- Anchors a bought quick-disconnect coupling in the front end of a nylon forearm shell.
- Datum: the joint plane with the hand, and the arm's axis; depths run toward the elbow.
- Coupling half: 41.95 mm across, 22 mm long, front flush with the datum. It has two radial sockets, 4.05 mm wide, at depth 7, on the back and on the thumb's side. Their floors lie 18.5 mm from the axis.
- Behind the coupling its terminal block, 30 mm across, must pass.
- Shell: a bore of 49.2 mm, starting at depth 0.8 and ending at 22, open behind. Two 4.2 mm holes through its wall, at depth 7, lie over the coupling's sockets.
- The hand's collar, 54 mm across, turns with the hand and ends 0.3 mm in front of the datum plane.
- Load: 196 N hanging 131 mm in front of the datum, which is 25.7 N m of bending; or 200 N of straight pull.
- Sweat and rain. 300 a year.

All working faces are round and share one axis, so the ring is turned from 6061-T6 tube and anodised against sweat.

A 49 mm body enters the shell with 0.1 mm a side for adhesive. Two grooves, 3 mm wide and 1 mm deep, let the adhesive key in against the pull. The load hangs 142.4 mm in front of the bond's middle, which makes 27.9 N m there. This moment presses on the bond with about 6 x 27.9 N m / (49 x 21.2²) = 7.6 MPa at its ends, and the load itself brings the front end to 7.8 MPa.

The 42 mm bore stops at a shoulder with a 38 mm opening. The coupling is pushed against it, and the terminal block passes through. Two M4 holes at depth 7 take set screws that reach 2.5 mm into the coupling; the 3.5 mm wall gives them five turns of thread. A flange 0.8 mm thick and 54 mm across covers the shell's edge and matches the collar.

The model, in CadQuery:

```python
"""Lamination ring."""

import cadquery as cq

LEAD_IN = 0.3
COLLAR_D = 54
INSERT_D = 42
COUPLING_L = 22
RING_D = 49
RING_FLANGE = 0.8
RING_GROOVES = (11, 17)
RING_SHOULDER = (38, 1.5)
RING_SCREW, RING_SCREW_X, RING_SCREW_TIP, RING_SCREW_WAYS = (4, 8), 7, 18.5, [(0, -1), (1, 0)]

SIDE = "XZ"  # plane of the ring's half profile: radius across, depth upward


def rod(start, direction, diameter, length):
    plane = cq.Plane(origin=start, xDir=(0, 0, 1), normal=direction)
    return cq.Workplane(plane).circle(diameter / 2).extrude(length)


def barrel(diameter, z0, z1, edge=LEAD_IN):
    """Profile corners of a round with both edges broken."""
    return [(diameter / 2 - edge, z0), (diameter / 2, z0 + edge), (diameter / 2, z1 - edge), (diameter / 2 - edge, z1)]


RING_L = COUPLING_L + RING_SHOULDER[1]
RING_SCREWS = [((a * RING_SCREW_TIP, b * RING_SCREW_TIP, RING_SCREW_X), (a, b, 0)) for a, b in RING_SCREW_WAYS]  # tip, and the way out
LAMINATION_RING = [*barrel(COLLAR_D, 0, 0, 0.2)[:2], (COLLAR_D / 2, RING_FLANGE), (RING_D / 2, RING_FLANGE),
                   *(corner for z in RING_GROOVES for corner in ((RING_D / 2, z), (RING_D / 2 - 1, z), (RING_D / 2 - 1, z + 3), (RING_D / 2, z + 3))), *barrel(RING_D, 0, RING_L, 0.8)[2:]]
RING_BORE = [(INSERT_D / 2 + LEAD_IN, 0), (INSERT_D / 2, LEAD_IN), (INSERT_D / 2, COUPLING_L), (RING_SHOULDER[0] / 2, COUPLING_L), (RING_SHOULDER[0] / 2, RING_L)]

result = cq.Workplane(SIDE).polyline(LAMINATION_RING + RING_BORE[::-1]).close().revolve(360, (0, 0), (0, 1))
for screw in RING_SCREWS:
    result = result.cut(rod(*screw, *RING_SCREW))
```
